A screw jack tilts the patient table, and each of its two eyes turns on a pin. This is that pin.

Taking the middle of the joint as datum, the jack's eye is 65 mm wide with a 30.05 mm bore. Two lugs, each 20 mm thick, stand either side of it with their outer faces 53 mm from the middle. Their bores are reamed to 30 mm. A 24 mm washer is screwed to each outer face, centred 23.5 mm from the pin's axis, and keeps the pin from wandering out.

The jack can push or pull with 60 kN. The eye swings slowly, by up to 20° either way. Fitters must be able to slide the pin in and out by hand, in a narrow space. Plan on 600 a year.

Bending decides the material. Half the load, 30 kN, acts at each lug's middle, 43 mm out, while each half of the eye bears 16 mm out: 30 kN × 27 mm ≈ 0.8 kN m. On a 30 mm pin that is about 300 MPa, with 42 MPa of shear. Mild steel would yield, so the pin is 42CrMo4, turned and hardened. It is then ground, because the eye turns on it.

The diameter is 29.97 mm. That leaves 0.03 mm in the lugs and 0.08 mm in the eye, enough to slide by hand.

Length is 105.5 mm, 0.5 mm less than the 106 mm over the lugs, so the washers seat on the lugs and never clamp the pin. They lap the flat of its ends, inside the chamfer, by 2.5 mm. A 1 mm chamfer at both ends finds the bores, and the pin goes in either way round.

CAD program (OpenSCAD, mm):

```openscad
// Clevis pin, along Z from the origin in one end; the middle of the joint is at z = 52.75.

$fn = 96;

PIN_D = 30;
PIN_PLAY = 0.03;
LUG_THICK = 20;
LUG_Y = 43;
CLEVIS_PIN = 2 * LUG_Y + LUG_THICK - 0.5;

d = PIN_D - PIN_PLAY;
length = CLEVIS_PIN;

lead = min(d / 10, 1);

rotate_extrude()
    polygon([
        [0, 0],
        [d / 2 - lead, 0],
        [d / 2, lead],
        [d / 2, length - lead],
        [d / 2 - lead, length],
        [0, length]
    ]);
```
